- Top plate of a reagent dispenser: seats a microplate and keeps spills off the electronics below.
- Datum: housing centre, x right, y rearward, top face z = 0.
- M4 threads below: posts (±75.3, ±93.3), props (±68, 27).
- The microplate lies against 5.5 mm pins, stems 3.53 mm, at (−66.6, −7) and (±39.5, 8).
- A flush clamp, 3.9 mm thick, radius 52 about (92, −106), slides 4 mm outward at 45°. Its 13 mm tongue reaches 3.4 mm lower. Its two pins press the plate against the fixed ones. A spring 4.6 mm thick and 11.5 mm long lies in the tongue's fork and bears on the deck. An M3 screw with a washer holds the clamp down at (61.8, −77.3).
- A tower passes through: x ±36.4, y 18.5 to 100.4. Below the deck its stop toe, x ±4.75, reaches forward to y = 13; at the top of the stroke it meets the deck from below at z = −2.
- Rim above, x ±45, y 8 to 106, rear corners rounded to 6 mm: M3 threads (±41.2, 32 and 88).
- Hose barbs at (±8.3, 12.8) end at z = −7; hoses are pushed on by hand. A 4 mm drain tube at (−17, 12.8) ends at z = −14.
- 16.8 mm tubes hang at (±98, 72) and (98, 38). 3 mm dip hoses from the first two go down through the deck at (±78, 72).
- Brackets stand on x ±85.5 to ±107, y −21 to 13, with M4 threads at (±97, −13 and 5).
- Adapters are fixed in 4 mm holes at (±80, −62), the right one through the clamp.
- A hand leans with 25 N, 180 mm out.
- Wiped with 70 % ethanol. 300 a year.

The clamp sets the thickness. It needs a 4 mm recess and below that a 3.5 mm track for its tongue; 9 mm of plate then leaves a 1.5 mm floor. The track is blind, and a 4 mm gutter leads spills from it off the deck's edge. Only the clamp's sealed screw goes through.

I mill the deck from 6061 and nickel plate it. The pin holes are 3.5 mm, a press fit for the stems.

The tower's opening is 75 × 84.5 mm, at least 1 mm clear all round. The barbs end inside the deck's thickness, so a pocket 7 mm high from below makes room for fingers. Its 2 mm roof also stops the tower's toe, so its height sets the top of the lift.

Ears carry the brackets and tubes outside the housing. The tube holes are 17.3 mm, 0.25 mm clear a side. Lips 3 mm high hold spills back round the rear corners. Each ends 1.4 mm short of the rim's rounded rear corner, and alone would let liquid run out there, on the right over the power switch. So once the rim is screwed on, a bead of silicone fills both gaps to the lips' full 3 mm. I take a neutral-curing one, which gives off no acid to attack the metal. The bead runs on along the rim's foot, round the front from lip to lip, so that nothing creeps under it. There it stays under 2 mm wide, as the microplate stands 2.75 mm in front of the rim. Whoever takes the rim off cuts the bead and lays a new one.

The clamp lies over the fourth post, which gets no screw here, so three posts and the two props hold the deck down.

CAD program (build123d, mm):

```python
"""Deck. Here z = 0 is the underside; the top face, the brief's z = 0, lies at z = 9."""

import math
from build123d import *

WIDTH = 176
DEPTH = 212
CORNER_R = 24
PLATE_T = 9
CORNER_X, CORNER_Y = WIDTH / 2 - CORNER_R, DEPTH / 2 - CORNER_R
POST_PORT = 11.3
POST_SCREWS = [(i * (CORNER_X + POST_PORT), j * (CORNER_Y + POST_PORT)) for i, j in ((1, 1), (-1, 1), (-1, -1), (1, -1))]
LIP_H, LIP_W, LIP_FROM = 3, 2.5, 36
PIN_STEM = 3.5
FIXED_PINS = [(-66.6, -7), (-39.5, 8), (39.5, 8)]
ADAPTER_HOLES = [(-80, -62), (80, -62)]
CLAMP_CENTRE = (92, -106)
RECESS_R = 57
RECESS_H = 4
CLAMP_TRAVEL = 4
SLIDE = Pos(59, -74.5) * Rot(Z=-45)  # the clamp's tongue, midway between its pins, x along the travel
TONGUE_X, TONGUE_W, TONGUE_FLOAT, TRACK_H = (-4.5, 24), 13, 0.3, 3.5  # it floats, so that both pins bear
BOSS_X = 4
BOSS_D = 5
BOSS_H = 1.7
GUTTER = [(75, -82), (90, -82)]
SPRING_L = 11.5
SPRING_X = 10
SPRING_ROOM = 6.4
VESSELS, VESSEL_HOLE, EAR_R = [(-98, 72), (98, 72), (98, 38)], 17.3, 12  # 5 mL tubes: two wash, one waste
DIP_HOLES = [(-78, 72), (78, 72)]
RIM_W = 90
RIM_Y = (8, 106)
OPENING_W, OPENING_Y = 75, (17.5, 102)
RIM_SCREWS = [(x, y) for x in (-41.2, 41.2) for y in (32, 88)]
TROUGH_Y = (RIM_Y[0] + OPENING_Y[0]) / 2
WASH_PORTS = [(-8.3, TROUGH_Y), (8.3, TROUGH_Y)]
DRAIN = (-17, TROUGH_Y)
ALCOVE_W = 50
ALCOVE_H = 7
TOWER_Y = (22, 98)
BRACKET_X = (85.5, 107)
BRACKET_Y = (-21, 13)
BRACKET_SCREWS = [(97, -13), (97, 5)]
TANKS = [(-68, 27), (68, 27)]
CLEAR = {2: 2.4, 2.5: 2.9, 3: 3.4, 4: 4.5}
DOWN = (Align.CENTER, Align.CENTER, Align.MAX)
CUT = Mode.SUBTRACT
FACING = {"+z": Rot(), "-z": Rot(X=180), "+x": Rot(Y=90), "-x": Rot(Y=-90), "+y": Rot(X=-90), "-y": Rot(X=90)}


def at(points, z=0, facing="+z"):
    """Places at plan points and one height, or at points in space, with their z axis facing one way."""
    return [Pos(*(*p, z)[:3]) * FACING[facing] for p in points]


def polar(p, r, angle):
    return p[0] + r * math.cos(math.radians(angle)), p[1] + r * math.sin(math.radians(angle))


def heading(p, q):
    return math.degrees(math.atan2(q[1] - p[1], q[0] - p[0]))


def countersunk():
    """Seat of an M4 countersunk screw."""
    CounterSinkHole(CLEAR[4] / 2, 4.5, counter_sink_angle=90)


def block(xs, ys, radius=0, mode=Mode.ADD):
    """A rectangle between two x and two y."""
    with Locations((sum(xs) / 2, sum(ys) / 2)):
        size = abs(xs[1] - xs[0]), abs(ys[1] - ys[0])
        RectangleRounded(*size, radius, mode=mode) if radius else Rectangle(*size, mode=mode)


def track(points, width, mode=Mode.ADD):
    """A round-ended band through the points."""
    for p, q in zip(points, points[1:]):
        with Locations(Pos((p[0] + q[0]) / 2, (p[1] + q[1]) / 2) * Rot(Z=heading(p, q))):
            SlotCenterToCenter(math.dist(p, q), width, mode=mode)


def blend(sketch, radius):
    """Rounds the inside corners of a sketch, as a cutter leaves them."""
    face = sketch.sketch_local.face()
    fillet([v for v in sketch.vertices() if sum(face.is_inside(polar((v.X, v.Y), 0.05, a + 1)) for a in range(0, 360, 10)) > 19], radius)


floor, w, track_end = PLATE_T - RECESS_H, TONGUE_W / 2 + TONGUE_FLOAT, TONGUE_X[1] + CLAMP_TRAVEL
with BuildPart() as deck:
    with BuildSketch() as plan:
        RectangleRounded(WIDTH, DEPTH, CORNER_R)
        block((-BRACKET_X[1], BRACKET_X[1]), BRACKET_Y, 3)
        for x, y in VESSELS:
            track([(0, y), (x, y)], 2 * EAR_R)
        blend(plan, 2.2)
    extrude(amount=PLATE_T)
    with BuildSketch(Plane.XY.offset(PLATE_T)):  # spill lips round the rear corners, and collars that grip the dip hoses
        RectangleRounded(WIDTH, DEPTH, CORNER_R)
        RectangleRounded(WIDTH - 2 * LIP_W, DEPTH - 2 * LIP_W, CORNER_R - LIP_W, mode=CUT)
        block((-WIDTH, WIDTH), (-DEPTH, LIP_FROM), mode=CUT)
        Rectangle(RIM_W + 1, DEPTH, mode=CUT)  # silicone fills the gaps to the rim's round corners
        with Locations(DIP_HOLES):
            Circle(3.5)
    extrude(amount=LIP_H)
    with Locations((*CLAMP_CENTRE, PLATE_T)):
        Hole(RECESS_R, RECESS_H)
    with BuildSketch(Plane.XY.offset(floor)):  # the tongue's track is blind, and its gutter leads spills off the deck's edge
        with Locations(SLIDE):
            block((TONGUE_X[0], SPRING_X + SPRING_L), (-w, w), 1.6)
            for side in (-1, 1):
                block((0, track_end), (side * (SPRING_ROOM / 2 - 0.5), side * w), 1.6)
        track(GUTTER, 4)
    extrude(amount=-TRACK_H, mode=CUT)
    with Locations(SLIDE * Pos(BOSS_X, 0, floor + BOSS_H)):
        Cylinder(BOSS_D / 2, BOSS_H + TRACK_H, align=DOWN)
        Hole(3 / 2)
    with BuildSketch():
        block((-OPENING_W / 2, OPENING_W / 2), OPENING_Y, 4)
    extrude(amount=PLATE_T, mode=CUT)
    with BuildSketch():  # room for the fingers at the wash ports' barbs
        block((-ALCOVE_W / 2, ALCOVE_W / 2), (3, TOWER_Y[0] + 4), 4)
    extrude(amount=ALCOVE_H, mode=CUT)
    with Locations(at(POST_SCREWS[:3] + TANKS, PLATE_T)):  # the clamp covers the fourth post
        countersunk()
    with Locations(at([(i * x, y) for i in (-1, 1) for x, y in BRACKET_SCREWS], 0, "-z")):
        countersunk()
    for d, points in ((VESSEL_HOLE, VESSELS), (CLEAR[3], RIM_SCREWS), (2.9, DIP_HOLES), (4.5, WASH_PORTS + [DRAIN]), (PIN_STEM, FIXED_PINS)):
        with Locations(points):
            Hole(d / 2)
    with Locations(at(ADAPTER_HOLES, PLATE_T)):  # blind, to keep spills out
        Hole(4 / 2, 7.5)

result = deck.part
```
